- Supports a cable's braid from inside where a metal plug clamps it for shielding, so that the clamp can't crush the signal pairs.
- Cable: jacket 6.8 across. The braid is folded back over this part and taped, adding 0.45 a side.
- Clamp: a rib about 3 long with a round 8.54 bore, which must squeeze the taped braid. It starts almost at the datum, the front face of the cable's strain relief.
- Room along the cable: 8 from the datum, including the folded braid.
- It must slip on by hand and make good contact with copper.
- 1,200,000 needed a year.

The squeeze calls for a stiff ring between jacket and braid. I saw it from stock brass tube, 8 mm across with a 0.4 mm wall, deburr it so that it can't cut the braid, and tin it for contact. A turned or drawn cup would add work and do nothing more.

The bore is 7.2 mm, so it slides over the 6.8 mm jacket with 0.4 of play. With the taped braid the outside becomes 8.9 mm, and the rib's 8.54 mm bore pinches that firmly.

At 7 mm long it backs the rib and leaves about 4 mm in front for the folded braid to lie on. With the fold it takes 7.45 of the 8 mm available. It needs no shoulder: the strain relief stops it at one end and the folded braid at the other.

The model, in OpenSCAD:

```openscad
// Ferrule. It slips over the jacket and lies under the braid, so that the shells' rib can't crush the pairs.

$fn = 96;

ferrule_d = 8;
ferrule_t = 0.4;
ferrule_l = 7;

eps = 0.01;

module ferrule() {
    difference() {
        cylinder(d = ferrule_d, h = ferrule_l);
        translate([0, 0, -eps])
            cylinder(d = ferrule_d - 2 * ferrule_t, h = ferrule_l + 2 * eps);
    }
}

ferrule();
```
